On the back of a robot's iron base, a housing is needed in which the cabinet's cables meet the robot's harness, sealed to IP65 against brass dust and splashed water; 60 are needed a year. Measured from the middle of the cable opening in the base's flat face, which lies 13 mm above the middle of that face, it mates with four M8 threads at (±48, ±24) mm, an M6 earth thread at (-52, 0) and a 60 mm cable opening at the centre, where a rubber grommet 57 mm across and 10 mm thick must be squeezed to 56 mm. Its open side takes a gasketed panel of 380 x 116 mm with 10 mm corners and M5 screws at (±182, ±50) and (±60, ±50), behind which the cables need 60 mm of depth to turn, and one end carries a glued plate of 54 x 52 mm.

The housing needs a deep, tight tray with threads at its rim. I sand-cast it in A356: a pattern pays at 60 a year, and there are no welded corners to leak.

The walls are 5 mm thick and lean by 1.5° so that the pattern draws. The rim is 76 mm from the back and the cast floor is 7 mm thick, which leaves 69 mm for the cables. Eight bosses grow from the floor with the walls, tapering to about 15 mm at the rim, and hold M5 threads 14 mm deep.

Back and rim are faced, since one seats on the base and the other on the gasket. The port is bored to 56 mm to squeeze the grommet. Inside, 22 mm spot faces give the four M8 screws flat sealing seats, and a 44 mm face gives the earth lug bare metal. The 6.6 mm earth hole can't have a seal under the lug, where a toothed washer must bite into the metal: left so, dust and water would creep in past that washer, and the box would miss IP65. So once the earth screw is tight, its head, lug and washer are covered with neutral-cure silicone, down to the floor all round. This kind doesn't corrode the copper lug; it has to be renewed whenever the screw is undone. The end wall is flat and tall enough for the plate. The rest is painted.

The part in FreeCAD (millimetres):

```python
"""Connector box."""

import math
import FreeCAD as App
import Part
from FreeCAD import Vector


def polar(radius, angle):
    return radius * math.cos(math.radians(angle)), radius * math.sin(math.radians(angle))


def corners(x, y, cx=0, cy=0):
    return (cx + x, cy + y), (cx - x, cy + y), (cx - x, cy - y), (cx + x, cy - y)


def oblong(x0, x1, y0, y1, r):
    """The corner circles of a rounded rectangle."""
    return (x1 - r, y1 - r, r), (x0 + r, y1 - r, r), (x0 + r, y0 + r, r), (x1 - r, y0 + r, r)


DRAFT = 1.5
TAPER = math.tan(math.radians(DRAFT))
DRILL_POINT = 140
PITCH = {3: 0.5, 4: 0.7, 5: 0.8, 6: 1, 8: 1.25, 10: 1.5, 12: 1.75, 16: 2, 20: 2.5}
CLEAR = {3: 3.4, 4: 4.5, 5: 5.5, 6: 6.6, 8: 9, 10: 11, 12: 13.5, 16: 18}
BOX_W = 380
BOX_H = 116
BOX_D = 76
BOX_WALL = 5
BOX_BOLTS = corners(48, 24)
CABLE_PORT = 56
BOX_EARTH = (-52, 0)  # one screw bonds the box and the base; silicone over its head, lug and washer seals the hole
BOX_FLOOR = 5
BOX_OUTLINE = oblong(-BOX_W / 2, BOX_W / 2, -BOX_H / 2, BOX_H / 2, 10)
PANEL_SCREWS = corners(BOX_W / 2 - 8, BOX_H / 2 - 8) + corners(60, BOX_H / 2 - 8)


def outline(circles, z, grow=0):
    """A rounded rectangle at height z, round its four corner circles."""
    arcs = []
    for k, (x, y, r) in enumerate(circles):
        spots = [polar(r + grow, 90 * k + angle) for angle in (0, 45, 90)]
        arcs.append([Vector(x + u, y + v, z) for u, v in spots])
    edges = []
    for arc, following in zip(arcs, arcs[1:] + arcs[:1]):
        edges.append(Part.Arc(*arc).toShape())
        edges.append(Part.LineSegment(arc[2], following[0]).toShape())
    return Part.Wire(edges)


def rod(d, z0, z1, at=(0, 0)):
    return Part.makeCylinder(d / 2, z1 - z0, Vector(*at, z0))


def block(length, width, z0, z1):
    return Part.makeBox(length, width, z1 - z0, Vector(-length / 2, -width / 2, z0))


def drafted(circles, top, down, edge):
    """A lump of a casting: it tapers away below the top, and its far edges are rounded."""
    bottom = top - down
    lump = Part.makeLoft([outline(circles, bottom, -down * TAPER), outline(circles, top)], True, True)
    return lump.makeFillet(edge, [e for e in lump.Edges if abs(e.CenterOfMass.z - bottom) < 0.01])


def tapped(d, depth, top, at):
    """The solids that a blind tapped hole takes away."""
    pitch = PITCH[d]
    drill = round(d - pitch + 0.001, 1)
    end = top - depth - 2 * pitch
    point = drill / 2 / math.tan(math.radians(DRILL_POINT / 2))
    return [rod(d, top - depth, top + 0.5, at),
            rod(drill, end, top, at),
            Part.makeCone(0, drill / 2, point, Vector(*at, end - point))]


def box_skin():
    return drafted(BOX_OUTLINE, BOX_D + 2, BOX_D + 4, 5)


def box_room():
    room = drafted([(x, y, r - BOX_WALL) for x, y, r in BOX_OUTLINE], BOX_D + 2, BOX_D - BOX_FLOOR, 3)
    return room.cut([Part.makeCone(9.4, 7.5, BOX_D - 2, Vector(x, y, 4)) for x, y in PANEL_SCREWS])


casting = box_skin().cut(box_room())

cuts = [block(BOX_W + 4, BOX_H + 4, -5, 0),  # back
        block(BOX_W + 12, BOX_H + 12, BOX_D, BOX_D + 5),  # rim
        rod(CABLE_PORT, -5, BOX_FLOOR + 3)]  # cable port
cuts += [rod(CLEAR[8], -0.5, BOX_FLOOR + 2.5, spot) for spot in BOX_BOLTS]  # screw holes
cuts.append(rod(CLEAR[6], -0.5, BOX_FLOOR + 2.5, BOX_EARTH))  # earth hole
cuts.append(rod(44, BOX_FLOOR, BOX_FLOOR + 5, BOX_EARTH))  # earth face
cuts += [rod(22, BOX_FLOOR, BOX_FLOOR + 5, spot) for spot in BOX_BOLTS]  # spot faces
for spot in PANEL_SCREWS:  # panel threads
    cuts += tapped(5, 14, BOX_D, spot)

result = casting.cut(cuts).removeSplitter()
Part.show(result)
```
